A drone's battery plugs down into a 48 V socket that carries 125 A, and this part holds the socket at the tail and keeps water off its terminals. Datum is the middle of the part's lower rim, with the tail's upright face 31 mm ahead; four M4 screws enter that face at x = ±55, 8 and 34 mm up. The socket body, 52 × 28 mm, must lie flush with the top and float 2 mm horizontally. It hangs on two 4 mm shoulder screws at x = ±36 whose heads bear 48 mm up; its 84 × 38 mm flange, topped by foam squeezed to 1.4 mm, lies at 43.6 mm. Terminals fill 52 × 47 mm down to 13 mm. On each side four 6.3 mm leads leave 16 mm up, and on one also a 4.6 mm lead at 29.5 mm, through rubber glands. A lid closes the bottom with four 2.9 mm screws at (±42, ±25). 4,000 a year.

With 125 A inside, the box must insulate and must not feed a fire, so I use a V0 grade of PA6-GF30, moulded.

It is a box open at the bottom: terminals and lugs are reached from there, and one core draws out the same way. The roof is 3 mm, which is what the 48 mm screw seat leaves above flange and foam. Its opening is 2 mm larger than the socket all round, and the screw holes are 8 mm for 4 mm shoulders, so the float is equal everywhere.

Each side has a notch about 40 mm wide and 34 mm high, open at the rim. The gland slides in from below, and the notch needs no separate hole.

Walls are 2 to 2.8 mm. The four lid posts stand in the corners, outside the flange, and are cored from above against sink marks; toward the inside these cores leave a skin of only 0.8 to 1 mm. Ears 4 mm thick at the rim, and 3.3 mm at their top, spread to the M4 screws. A slide forms the face that meets the tail.

The part in CadQuery (millimetres):

```python
"""Socket housing. The origin is under the socket's middle, 218 mm below the lower rim that is the brief's datum; y points ahead, to the tail."""

import cadquery as cq

DRAFT = 1
TAIL_TOP = 262
TAIL_RIB_X = 55
SOCKET_W, SOCKET_D, SOCKET_TOP, SOCKET_FOOT = 96, 62, 266, 218
SOCKET_EARS = [(x, z) for x in (-TAIL_RIB_X, TAIL_RIB_X) for z in (226, 252)]
SOCKET_SCREWS, COVER_SCREWS = [(-36, 0), (36, 0)], [(x, y) for x in (-42, 42) for y in (-25, 25)]
PLUG_W = 52
PLUG_D = 28
SOCKET_FLOAT = 2
TOP_DOWN = cq.Plane(origin=(0, 0, SOCKET_TOP), xDir=(1, 0, 0), normal=(0, 0, -1))

SOCKET_PLAN = cq.Sketch().rect(SOCKET_W, SOCKET_D + 2).vertices("<Y").fillet(7)
SOCKET_ROOM = cq.Sketch().rect(SOCKET_W - 5, SOCKET_D - 4.5).vertices().fillet(4.5)
SOCKET_NOTCH = [(20, SOCKET_FOOT - 1), (19.4, 252), (-19.4, 252), (-20, SOCKET_FOOT - 1)]
PLUG_PLAN = (
    cq.Sketch()
    .rect(PLUG_W + 2 * SOCKET_FLOAT, PLUG_D + 2 * SOCKET_FLOAT)
    .vertices()
    .fillet(3 + SOCKET_FLOAT)
)
BOSSES = (
    cq.Sketch()
    .push([(x, y) for x in (-43.2, 43.2) for y in (-26.2, 26.2)])
    .rect(9, 9)
    .reset()
    .vertices()
    .fillet(3)
)

body = (
    cq.Workplane("XY", origin=(0, 1, SOCKET_FOOT))
    .placeSketch(SOCKET_PLAN)
    .extrude(SOCKET_TOP - SOCKET_FOOT, taper=DRAFT)
)
ears = (
    cq.Workplane("XY", origin=(0, SOCKET_D / 2, SOCKET_FOOT))
    .rect(2 * TAIL_RIB_X + 13, 8)
    .extrude(TAIL_TOP - 3 - SOCKET_FOOT, taper=DRAFT)
)
behind = (
    cq.Workplane("XY", origin=(0, SOCKET_D / 2 + 10, SOCKET_FOOT))
    .rect(200, 20)
    .extrude(SOCKET_TOP - SOCKET_FOOT)
)

# takes the room out of the piece, but leaves the bosses that stand in it
bosses = (
    cq.Workplane(TOP_DOWN)
    .placeSketch(BOSSES)
    .extrude(SOCKET_TOP - SOCKET_FOOT + 1, taper=0.6)
)
room = (
    cq.Workplane("XY", origin=(0, 0.25, SOCKET_FOOT))
    .placeSketch(SOCKET_ROOM)
    .extrude(SOCKET_TOP - 3 - SOCKET_FOOT, taper=DRAFT)
    .cut(bosses)
)

plug = (
    cq.Workplane("XY", origin=(0, 0, SOCKET_TOP - 3))
    .placeSketch(PLUG_PLAN)
    .extrude(3, taper=DRAFT)
)
# the arms' leads go out on both sides
notch = (
    cq.Workplane("YZ")
    .polyline(SOCKET_NOTCH)
    .close()
    .extrude(SOCKET_W, both=True)
    .edges("|X and >Z")
    .fillet(3)
)
socket_holes = (
    cq.Workplane("XY", origin=(0, 0, SOCKET_TOP - 3))
    .pushPoints(SOCKET_SCREWS)
    .circle((4 + 2 * SOCKET_FLOAT) / 2)
    .extrude(3)
)
# Cored holes for thread-forming screws.
pilots = (
    cq.Workplane("XY", origin=(0, 0, SOCKET_FOOT))
    .pushPoints(COVER_SCREWS)
    .circle(0.84 * 2.9 / 2)
    .extrude(18, taper=0.6)
)
cover_holes = (
    cq.Workplane(TOP_DOWN)
    .pushPoints(COVER_SCREWS)
    .circle(5 / 2)
    .extrude(SOCKET_TOP - SOCKET_FOOT - 20.5, taper=DRAFT)
)
ear_holes = (
    cq.Workplane("XZ", origin=(0, SOCKET_D / 2, 0))
    .pushPoints(SOCKET_EARS)
    .circle(4.5 / 2)
    .extrude(5)
)

result = (
    body.union(ears)
    .cut(behind)
    .cut(room)
    .cut(plug)
    .cut(notch)
    .cut(socket_holes)
    .cut(pilots)
    .cut(cover_holes)
    .cut(ear_holes)
)
```
